The forearm of an outdoor robot arm ends in a fork with a flat face on each side. One face has a belt drive under it, the other the plugs of two servo leads, and the same cover is to close either. Measured from the wrist's axis, each face runs from 230 mm behind it to 67 ahead, and is 127 mm high near the back and 143 near the axis. Round the axis it is open to a radius of 58 mm. Six M4 threads, 10 mm deep, lie on the middle line at -222 and +61 mm, at -167 mm ±58, and at -10 mm ±63. The drive stands 19 mm out of the face. A gasket, squeezed to 0.8 mm, goes between. The covers take rain and knocks, come off for service, and load the arm near its end. We build 80 a year.

One cover fits both faces if its upper and lower halves match, so the outline is symmetrical about the middle line: eight-sided, 293 mm long and up to 140 high, with round corners. The fork's edge stands out 1.5 mm round it, which hides small errors of the casting.

The cover is 24 mm high with a roof of 4 mm. Over the gasket that leaves 20.8 mm inside, 1.8 more than the drive needs. A 10 mm bevel takes knocks on a slope instead of a sharp edge.

Near the arm's end mass counts, so it is aluminium A356, sand-cast over one core and heat-treated to T6. The sides have 2 degrees of draft. The rim is 5.5 mm broad, cast with 2 mm of stock and milled flat for the gasket.

Each screw sits in a notch that opens outward, on 8 mm of solid metal, so it presses straight on the rim. Set dry, the front one would be a weak spot for rain: between its 4.5 mm hole and the fork's opening only 0.75 mm of gasket is pressed (61 - 2.25 - 58). So this screw is set in soft silicone sealant, under the head and round the shank, afresh each time the cover comes off.

CAD program (FreeCAD, mm):

```python
"""Wrist cover. x runs along the forearm, with the wrist's axis at x = 825, y = 0; the milled rim lies on z = 0, with the roof above it."""

import math
import FreeCAD as App
import Part
from FreeCAD import Vector

CLEARANCE = {3: 3.4, 4: 4.5, 5: 5.5, 6: 6.6, 8: 9, 10: 11, 12: 13.5, 16: 17.5}  # ISO 273, medium
DRAFT = 2  # degrees
FORE_L = 825
COVER_STOCK = 2
WRIST_OUTLINE = [(597, 28), (633, 62), (836, 70), (890, 29)]
WRIST_CORNER = 28
COVER_H, COVER_TOP, COVER_RIM, COVER_BEVEL, COVER_EDGE, COVER_SEAT, COVER_NOTCH = 24, 4, 5.5, 10, 3, 8, 9
PZ = Vector(0, 0, 1)
SIDES = (-1, 1)


def spread(height):
    """How far a drafted wall leans over a height."""
    return height * math.tan(math.radians(DRAFT))


def mirrored(half):
    return half + [(x, -y) for x, y in half[::-1]]


COVER_NOTCHES = [((603, 0), 180), ((FORE_L + 61, 0), 0), *(((x, side * y), side * 90) for x, y in ((658, 58), (815, 63)) for side in SIDES)]  # a screw, and the way its notch opens
COVER_SCREWS_5 = [at for at, angle in COVER_NOTCHES]


def wrist_wire(out=0, z=0):
    """The outline of a wrist cover, or one so far outside it."""
    points = [Vector(x, y, z) for x, y in mirrored(WRIST_OUTLINE)[::-1]]
    radius = WRIST_CORNER + out
    corners = []
    for i, point in enumerate(points):
        before = (points[i - 1] - point).normalize()
        after = (points[(i + 1) % len(points)] - point).normalize()
        inward = (before + after).normalize()
        half = before.getAngle(after) / 2
        centre = point + inward * (WRIST_CORNER / math.sin(half))
        reach = WRIST_CORNER / math.tan(half)
        start = centre + (point + before * reach - centre).normalize() * radius
        end = centre + (point + after * reach - centre).normalize() * radius
        corners.append((start, centre - inward * radius, end))
    edges = []
    for i, (start, middle, end) in enumerate(corners):
        edges.append(Part.Arc(start, middle, end).toShape())
        edges.append(Part.LineSegment(end, corners[(i + 1) % len(corners)][0]).toShape())
    return Part.Wire(edges)


def wrist_notches(w, z):
    r = w / 2
    notches = []
    for at, angle in COVER_NOTCHES:
        wire = Part.Wire([
            Part.LineSegment(Vector(0, -r, 0), Vector(12, -r, 0)).toShape(),
            Part.Arc(Vector(12, -r, 0), Vector(12 + r, 0, 0), Vector(12, r, 0)).toShape(),
            Part.LineSegment(Vector(12, r, 0), Vector(0, r, 0)).toShape(),
            Part.Arc(Vector(0, r, 0), Vector(-r, 0, 0), Vector(0, -r, 0)).toShape(),
        ])
        wire.Placement = App.Placement(Vector(at[0], at[1], z), App.Rotation(PZ, angle))
        notches.append(wire)
    return notches


def wrist_shell(inset, knee, top):
    """A drafted skirt, and a bevel from the knee up."""
    foot = wrist_wire(-inset, -COVER_STOCK)
    head = wrist_wire(-inset - spread(top + COVER_STOCK), top)
    shell = Part.makeLoft([foot, head], True, True)
    shell = shell.makeChamfer(top - knee, [e for e in shell.Edges if e.CenterOfMass.z > top - 0.001])
    level = [e for e in shell.Edges if e.CenterOfMass.z > 0 and abs(e.Vertexes[0].Z - e.Vertexes[-1].Z) < 0.001]
    return shell.makeFillet(COVER_EDGE, level)


def wrist_cover_skin():
    return wrist_shell(0, COVER_H - COVER_BEVEL, COVER_H)


def wrist_cover_room():
    room = wrist_shell(COVER_RIM, COVER_H - COVER_BEVEL - 1, COVER_H - COVER_TOP)
    w, z, height = COVER_NOTCH + 6, -COVER_STOCK - 1, COVER_H + COVER_STOCK
    for foot, head in zip(wrist_notches(w, z), wrist_notches(w + 2 * spread(height), z + height)):
        room = room.cut(Part.makeLoft([foot, head], True, True))
    return room


def make_wrist_cover():
    cover = wrist_cover_skin().cut(wrist_cover_room())
    cover = cover.cut(Part.makeBox(400, 200, 10, Vector(550, -100, -10)))
    for notch in wrist_notches(COVER_NOTCH, COVER_SEAT):
        cover = cover.cut(Part.Face(notch).extrude(PZ * COVER_H))
    for x, y in COVER_SCREWS_5:  # the front screw, at x = 886, is set in silicone sealant
        cover = cover.cut(Part.makeCylinder(CLEARANCE[4] / 2, COVER_SEAT, Vector(x, y, 0)))
    return cover.removeSplitter()


result = make_wrist_cover()
Part.show(result)
```
